Hangs a small radial blower (90 g, 3,000 rpm) under the basin of a mist sprayer. The blower's outlet enters a duct with only 0.4 mm of room a side, so it must sit true.

Datum: the blower's axis, where it meets its mounting face. The axis is along y, with the blower on the +y side; z is up.

- Blower ears: M3 screws at x ±43, z 0, driven from the blower's side.
- Basin: two bosses for 2.9 tapping screws, facing down at z 29.5, x ±26, y -14. Screws are driven from below.
- A heat sink begins at y -33.
- Humid air with traces of disinfectant.

One robot takes one; we build 1,000 a year.

The blower's face is upright and the bosses face down, so one right-angle bend joins them. Sheet steel holds that angle, which matters with 0.4 mm round the outlet. I use 1.52 mm DC01, laser-cut, bent and zinc plated for the damp.

The upright is 100 wide, 7 beyond each ear's screw, and ends 8 below them. The flange is 22 deep. That puts its screws 12 clear of the upright, so a driver gets at them from below, and leaves 11 to the heat sink.

At M3's 0.5 pitch the sheet holds only three threads, so the blower's screws get clinch nuts in 4.2 mm holes. The 3.4 mm holes in the flange give the tapping screws a little room to line the outlet up with its duct before they are tightened.

The model, in FreeCAD:

```python
"""Blower bracket."""

import math
import FreeCAD as App
import Part
from FreeCAD import Vector

SHEET_T = 1.52
BEND_R = 2
CLEAR = {3: 3.4, 4: 4.5, 5: 5.5, 6: 6.6, 8: 8.4}
STANDOFF_HOLE = 4.2
BASIN_Z = 480
BLOWER_AT = (-20, 83, 441.5)
BLOWER_EAR_X = 43
UNDER_BOSS_H = 9
BLOWER_BRACKET_SCREWS = [(-26, -14), (26, -14)]

BLOWER_SCREWS = [(-BLOWER_EAR_X, 0), (BLOWER_EAR_X, 0)]
BLOWER_HANG = BASIN_Z - UNDER_BOSS_H - BLOWER_AT[2]

x0 = -BLOWER_EAR_X - 7
outer_r = BEND_R + SHEET_T
bend_y, bend_z = -outer_r, BLOWER_HANG - outer_r


def bend_point(r, angle):
    """A point on the bend, r from its axis."""
    a = math.radians(angle)
    return Vector(x0, bend_y + r * math.cos(a), bend_z + r * math.sin(a))


outer = [bend_point(outer_r, a) for a in (0, 45, 90)]
inner = [bend_point(BEND_R, a) for a in (90, 45, 0)]
foot_out = Vector(x0, 0, -8)
foot_in = Vector(x0, -SHEET_T, -8)
end_top = Vector(x0, -22, BLOWER_HANG)
end_under = Vector(x0, -22, BLOWER_HANG - SHEET_T)

section = Part.Wire([
    Part.LineSegment(foot_out, outer[0]).toShape(),
    Part.Arc(*outer).toShape(),
    Part.LineSegment(outer[2], end_top).toShape(),
    Part.LineSegment(end_top, end_under).toShape(),
    Part.LineSegment(end_under, inner[0]).toShape(),
    Part.Arc(*inner).toShape(),
    Part.LineSegment(inner[2], foot_in).toShape(),
    Part.LineSegment(foot_in, foot_out).toShape(),
])
bracket = Part.Face(section).extrude(Vector(2 * (BLOWER_EAR_X + 7), 0, 0))

for x, y in BLOWER_BRACKET_SCREWS:
    bracket = bracket.cut(Part.makeCylinder(CLEAR[3] / 2, SHEET_T + 2, Vector(x, y, BLOWER_HANG - SHEET_T - 1)))
for x, z in BLOWER_SCREWS:
    bracket = bracket.cut(Part.makeCylinder(STANDOFF_HOLE / 2, SHEET_T + 2, Vector(x, 1, z), Vector(0, -1, 0)))

result = bracket
Part.show(result)
```
